Two of these, one in front and one behind, join a horizontal tube to an upright at the corner of a cart frame. Both halves are the same part. Measure from the upright's axis, along the tube.

- Upright and tube are 30 mm square with 2 mm corners, and flush front and rear. The tube's end butts on the upright at 15 mm.
- One M8 bolt at 33 mm passes through both halves and a sleeve in the tube. The sleeve is 12 mm wide and 29.4 mm long, 0.3 mm short of the tube's face at each end, so the halves grip before they meet it. The bolt is tightened to 12 N m, about 7.5 kN.
- The tube's front and rear walls have 6 mm holes at 52.3 and 63.3 mm.
- Tightening must pull the upright against the tube's end, and the halves must not meet before they grip.
- The corner carries 34 N m in the plane of upright and tube.
- It must conduct, and resist rust indoors.
- Quantity: 7,200 a year.

At 7,200 a year one progressive die can pierce, form and fold the part. It is 2.5 mm S235, zinc plated, which conducts and costs less than stainless.

A flat plate lies across upright and tube. At one end it folds round the upright's outer corner as a hook. Along the tube it folds into a lip above and one below, each with 0.15 mm of play, so the tube can hardly turn in the clamp. Hook and lips stop 1 mm short of the middle plane, so facing halves stay 2 mm apart and the bolt's force goes into the grip.

Two conical dimples, 6 mm wide and 1.5 mm high, stand at 52 and 63 mm. The tube's holes are 0.3 mm further out, so the cones pull against their rims and the hook drags the upright onto the tube.

Hook and lips fold in different directions. Reliefs 3 mm wide separate them and leave a 23 mm neck. The bolt hole is 9 mm.

The model, in CadQuery:

```python
"""Clamp half. Lies flat on leg and cross tube. As the bolt (12 N m) seats the dimples, the hook draws the leg onto the tube's end."""

import cadquery as cq

TUBE = 30
TUBE_R = 2
CLEAR = {3: 3.4, 4: 4.5, 6: 6.6, 8: 9}  # ISO 273 clearance holes
CLAMP_T, CLAMP_REACH, CLAMP_BOLT_X = 2.5, 72, 33  # its bends have the tube's corner radius
CLAMP_H, CLAMP_LIP_X, CLAMP_GAP, RELIEF = TUBE + 2 * CLAMP_T, 15.5, 1, 3
CLAMP_OUT = TUBE / 2 + CLAMP_T
LIP_IN = TUBE / 2 + 0.15
LIP_OUT = LIP_IN + CLAMP_T
RELIEF_X, RELIEF_Z = CLAMP_LIP_X - RELIEF / 2, TUBE / 2 - TUBE_R
DIMPLE_XS, DIMPLE_D, DIMPLE_H = (52, 63), 6, 1.5  # cones of 45 degrees, in holes of their own size

# hook
hook_inside = (
    cq.Workplane("XY")
    .rect(TUBE, TUBE)
    .extrude(CLAMP_H / 2, both=True)
    .edges("|Z and <X and <Y")
    .fillet(TUBE_R)
)
hook = (
    cq.Workplane("XY")
    .moveTo(-CLAMP_OUT, -CLAMP_OUT)
    .rect(CLAMP_LIP_X - RELIEF + CLAMP_OUT, CLAMP_OUT - CLAMP_GAP, centered=False)
    .extrude(CLAMP_H / 2, both=True)
    .edges("|Z and <X and <Y")
    .fillet(TUBE_R + CLAMP_T)
    .cut(hook_inside)
)

# neck between the bend reliefs
neck = (
    cq.Workplane("XZ", origin=(RELIEF_X, -TUBE / 2, 0))
    .moveTo(-RELIEF / 2, -RELIEF_Z)
    .threePointArc((0, -RELIEF_Z + RELIEF / 2), (RELIEF / 2, -RELIEF_Z))
    .lineTo(RELIEF / 2, RELIEF_Z)
    .threePointArc((0, RELIEF_Z - RELIEF / 2), (-RELIEF / 2, RELIEF_Z))
    .close()
    .extrude(CLAMP_T)
)

# lips
lips_inside = (
    cq.Workplane("YZ", origin=(CLAMP_LIP_X, 0, 0))
    .rect(TUBE, 2 * LIP_IN)
    .extrude(CLAMP_REACH - CLAMP_LIP_X)
    .edges("|X and <Y")
    .fillet(TUBE_R)
)
lips = (
    cq.Workplane("YZ", origin=(CLAMP_LIP_X, 0, 0))
    .moveTo(-CLAMP_OUT, -LIP_OUT)
    .rect(CLAMP_OUT - CLAMP_GAP, 2 * LIP_OUT, centered=False)
    .extrude(CLAMP_REACH - CLAMP_LIP_X)
    .edges("|X and <Y")
    .fillet(TUBE_R + CLAMP_T)
    .cut(lips_inside)
)

clamp = hook.union(neck).union(lips)

# dimples
dimple = cq.Solid.makeCone(
    DIMPLE_D / 2, DIMPLE_D / 2 - DIMPLE_H, DIMPLE_H, cq.Vector(0, 0, 0), cq.Vector(0, 1, 0)
)
for x in DIMPLE_XS:
    clamp = clamp.union(dimple.translate(cq.Vector(x, -TUBE / 2, 0)))
    clamp = clamp.cut(dimple.translate(cq.Vector(x, -CLAMP_OUT, 0)))

# bolt hole
bolt_hole = cq.Workplane("XZ").moveTo(CLAMP_BOLT_X, 0).circle(CLEAR[8] / 2).extrude(CLAMP_H)

result = clamp.cut(bolt_hole)
```
